Each side of a pallet truck is steadied by a sprung swivel caster, which has to hang at a set height below the floor plate. The floor's underside is 242 mm above ground and the caster's mounting face 153 mm. From the caster's axis, its plate measures 104 mm along the truck and 96 mm across, takes M8 screws from below at ±40 and ±37 mm, and has a spring pot of 52 mm diameter that rises to 220 mm above ground. The caster pushes up with 300 N at rest and 750 N at the end of its 15 mm travel. An M12 screw that holds a guide post on the floor plate, 49 mm from the axis toward the truck's middle, must stay within reach of a key from below while the caster is off. With two on each truck, 300 are needed a year.

The gap to bridge is 242 - 153 = 89 mm, open in the middle for the spring pot. A U bent from one 8 mm laser-cut blank of S235 does this: its back takes the caster and its two legs rise 89 mm to the floor.

The U is 140 mm long, measured along the truck, and 100 mm wide. With an outer bend radius of 18 mm, 104 mm of the back stays flat, just enough for the caster's plate. The four M8 threads are cut straight into the 8 mm back, so no nuts have to be held inside the U. A 53 mm hole passes the pot.

The post's screw lies almost on the bracket's edge. A notch 26 mm wide and 14 mm deep in that edge lets the key through.

CAD program (build123d, mm):

```python
"""Caster bracket, the way up it is fitted. z = 0 is the caster's mounting face, 153 mm above ground; the caster's axis is x = y = 0, x runs along the truck, and the truck's middle lies toward -y."""

from math import acos, sin, tan
from build123d import *

BASE_TOP = 250
FLOOR_T = 8
FLOOR_Z = BASE_TOP - FLOOR_T
POST_Y = 210
CASTER_Y = 259
CASTER_SCREWS = [(x, y) for x in (-40, 40) for y in (-37, 37)]
CASTER_HEAD = 126
CASTER_T = 6
CASTER_TRAVEL = 15
CASTER_POT = 52
CASTER_TOP = CASTER_HEAD + CASTER_TRAVEL + 2 * CASTER_T
PLANES = {"x": Plane.YZ, "y": Plane.XZ, "z": Plane.XY}
WAYS = {"x": Vector(1, 0, 0), "y": Vector(0, 1, 0), "z": Vector(0, 0, 1)}
CUT = Mode.SUBTRACT


def across(axis, at):
    """The sketch plane square to an axis. Its coordinates are (y, z), (x, z) or (x, y)."""
    return PLANES[axis].offset(-at if axis == "y" else at)


def track(points, closed=True):
    """Lines through corners (u, v) or (u, v, radius), with an arc at each corner that has a radius."""
    spots, turns = [Vector(*p[:2]) for p in points], []
    for k, spot in enumerate(spots):
        if len(points[k]) < 3 or not closed and k in (0, len(spots) - 1):
            turns.append((spot, None, spot))
            continue
        back, on, radius = (spots[k - 1] - spot).normalized(), (spots[(k + 1) % len(spots)] - spot).normalized(), points[k][2]
        half = acos(back.dot(on)) / 2
        turns.append((spot + back * (radius / tan(half)), spot + (back + on).normalized() * (radius / sin(half) - radius), spot + on * (radius / tan(half))))
    edges = []
    for k, (start, middle, end) in enumerate(turns):
        if middle is not None:
            edges.append(Edge.make_three_point_arc(start, middle, end))
        following = turns[(k + 1) % len(turns)][0]
        if (closed or k + 1 < len(turns)) and (following - end).length > 1e-6:
            edges.append(Edge.make_line(end, following))
    return Wire(edges)


def outline(points):
    return Face(track(points))


def inset(points, by):
    """An open run of corners, moved square to itself toward its left."""
    spots, moved = [Vector(*p[:2]) for p in points], []
    lefts = [Vector(0, 0, 1).cross((b - a).normalized()) for a, b in zip(spots, spots[1:])]
    for k, spot in enumerate(spots):
        before, after = lefts[max(k - 1, 0)], lefts[min(k, len(lefts) - 1)]
        new = spot + (before + after) * (by / (1 + before.dot(after)))
        moved.append((new.X, new.Y, *(r - by * (1 if before.cross(after).Z > 0 else -1) for r in points[k][2:])))
    return moved


def bent(points, thickness):
    """The section of a bent sheet that lies to the left of a run of corners."""
    return outline(points + inset(points, thickness)[::-1])


def channel(half, top, bottom, thickness, radius):
    """The section of a U whose back lies at top and whose legs end at bottom."""
    way = 1 if top > bottom else -1
    return bent([(way * half, bottom), (way * half, top, radius), (-way * half, top, radius), (-way * half, bottom)], thickness)


def prism(axis, face, start, end, mode=Mode.ADD):
    """Extrudes an outline along an axis."""
    extrude(across(axis, start) * face, amount=abs(end - start), dir=WAYS[axis] * (1 if end > start else -1), mode=mode)


def window(axis, us, vs, radius, start, end):
    prism(axis, outline([(us[0], vs[0], radius), (us[1], vs[0], radius), (us[1], vs[1], radius), (us[0], vs[1], radius)]), start, end, CUT)


def barrel(axis, diameter, start, end, spots=((0, 0),), mode=Mode.ADD):
    with Locations(across(axis, (start + end) / 2)), Locations(*spots):
        Cylinder(diameter / 2, abs(end - start), mode=mode)


def holes(axis, diameter, start, end, spots=((0, 0),)):
    barrel(axis, diameter, start, end, spots, CUT)


with BuildPart() as part:
    prism("y", channel(70, 0, FLOOR_Z - CASTER_TOP, FLOOR_T, 2 * FLOOR_T + 2), -50, 50)
    holes("z", 8, 0, FLOOR_T, CASTER_SCREWS)
    holes("z", CASTER_POT + 1, 0, FLOOR_T)
    window("z", (-13, 13), (POST_Y - CASTER_Y - 20, POST_Y - CASTER_Y + 13), 10, 0, FLOOR_T)  # lets a key reach the post's screw

result = part.part
```
